Outer wall round the head of a low robot. x from the centre line, y inward from the end face, z above the ground.

- Encloses a floor plate at z 14 to 18. Outer faces: x ±500, y 0, and a cut corner from (−500, 70) to (−325, 0).
- Meets two side walls at y 240.
- A cover lies on its top edge: z 157 at the end face, falling 29 mm per metre.
- Four 22.3 mm panel buttons: x 375 and 438, z 63 and 120. A fifth such unit: right side, y 66, z 120.
- Trim strip fixings, M4: x −290, 0, 290, 470, z 149.
- Scanner bracket on the cut corner; its cable passes 75 mm from the left edge, z 63.
- Charging plate, right side: plug at y 70, z 70, M4 at ±50.
- Towing eyes, M10: both sides, y 185, z 127. Each screws into a lug 0.5 mm behind the sheet.
- Knocks and rain. 20 a year.

One strip of 2 mm DC01, about 1.42 m long before bending, makes the whole end. It leaves no joint on the exposed corners. It is laser-cut with all its holes and then bent three times, by 68°, 22° and 90°. Each bend has an inside radius of 2 mm, equal to the sheet.

The bottom edge is at z 15, so the panel overlaps the edge of the floor plate, where it is welded. The top edge follows the slope of the cover, which then rests on it all round.

Buttons and socket get 22.3 mm holes, M4 screws 4.5 mm, and the charging plug and scanner cable 20 mm. The towing holes are 14 mm, so the eye's M10 shank passes clear of the thin sheet and pulls on the lug. Its collar is wider than the hole, and clamps the sheet against the lug when the eye is tightened. The strip's holes keep nearly 6 mm of metal below the top edge. The panel is welded in and powder coated with the frame.

The part in CadQuery (millimetres):

```python
"""End panel."""

import cadquery as cq

CLEAR, DECK = 15, 120  # lower edge of the frames, and top of all that passes under the car's axles
COVER_T = 3
WALL_T = 2
RAIL_TOP = DECK - COVER_T
REAR_AXLE = 1590
CLEARANCE = {3: 3.4, 4: 4.5, 5: 5.5, 6: 6.6, 8: 9, 10: 11}
CABLE_HOLE = 20
HEAD_TOP = 160
HEAD_X = 500
CUT_X, CUT_Y = -325, 70  # the cut corner that carries the scanner
SEAM_Y = 240  # where the end panel is welded to the neck walls
STRIP_H = 22
STRIP_Z, STRIP_PITCH = HEAD_TOP - STRIP_H / 2, 290
STRIP_SCREWS = [(k * STRIP_PITCH, STRIP_Z) for k in (-1, 0, 1)]
STRIP_END_SCREW = (HEAD_X - 30, STRIP_Z)  # from inside
BUTTON_HOLE = 22.3  # IEC 60947-5-1 panel hole
BUTTON_X, BUTTON_Z = (375, 438), (120, 63)
BRACKET_ALONG = 75
SCANNER_Z = 45
SCANNER_PORT = 18
CHARGE_Y, CHARGE_Z, CHARGE_HOLES = 70, 70, 100  # on the panel's right side
TOW_SOCKET, TOW_LUG, TOW_HOLE = (66, 120), (68, 30, 20), 14  # 24 V in to free the wheels' brakes, and an M10 thread behind each side of the panel
FRAME_X = 225
COVER_END = REAR_AXLE - FRAME_X
HEAD_CASTER_Y = 185

SLOPE = cq.Plane(origin=(0, 0, HEAD_TOP), xDir=(1, 0, 0), normal=(0, HEAD_TOP - DECK, COVER_END))
CORNER = cq.Plane(
    origin=(-HEAD_X, CUT_Y, 0),
    xDir=(CUT_X + HEAD_X, -CUT_Y, 0),
    normal=(-CUT_Y, -(CUT_X + HEAD_X), 0),
)
PANEL_PATH = [(-HEAD_X, SEAM_Y), (-HEAD_X, CUT_Y), (CUT_X, 0), (HEAD_X, 0), (HEAD_X, SEAM_Y)]
BUTTONS = [(x, z) for z in BUTTON_Z for x in BUTTON_X]
CHARGE_SCREWS = [(CHARGE_Y + s * CHARGE_HOLES / 2, CHARGE_Z) for s in (-1, 1)]
TOW_POINT = (HEAD_CASTER_Y, RAIL_TOP + TOW_LUG[2] / 2)

# bent sheet, open at the top, bottom and back
panel = (
    cq.Workplane("XY")
    .workplane(offset=CLEAR)
    .polyline(PANEL_PATH)
    .close()
    .extrude(HEAD_TOP - CLEAR)
    .edges("|Z and (not >Y)")
    .fillet(2 * WALL_T)
    .faces("<Z or >Z or >Y")
    .shell(-WALL_T)
)

# top edge follows the underside of the sloping cover
above = cq.Workplane(SLOPE).workplane(offset=-COVER_T).rect(3 * HEAD_X, 3 * HEAD_X).extrude(HEAD_TOP)
panel = panel.cut(above)

front = cq.Workplane("XZ")
buttons = front.pushPoints(BUTTONS).circle(BUTTON_HOLE / 2).extrude(-WALL_T)
strip_screws = front.pushPoints([*STRIP_SCREWS, STRIP_END_SCREW]).circle(CLEARANCE[4] / 2).extrude(-WALL_T)
panel = panel.cut(buttons).cut(strip_screws)

scanner_cable = (
    cq.Workplane(CORNER)
    .moveTo(BRACKET_ALONG, SCANNER_Z + SCANNER_PORT)
    .circle(CABLE_HOLE / 2)
    .extrude(-WALL_T)
)
panel = panel.cut(scanner_cable)

right = cq.Workplane("YZ", origin=(HEAD_X, 0, 0))
charging_plug = right.pushPoints([(CHARGE_Y, CHARGE_Z)]).circle(CABLE_HOLE / 2).extrude(-WALL_T)
charge_screws = right.pushPoints(CHARGE_SCREWS).circle(CLEARANCE[4] / 2).extrude(-WALL_T)
tow_socket = right.pushPoints([TOW_SOCKET]).circle(BUTTON_HOLE / 2).extrude(-WALL_T)
panel = panel.cut(charging_plug).cut(charge_screws).cut(tow_socket)

# tow holes, through both sides
tow_holes = cq.Workplane("YZ").pushPoints([TOW_POINT]).circle(TOW_HOLE / 2).extrude(HEAD_X + WALL_T, both=True)
panel = panel.cut(tow_holes)

result = panel
```
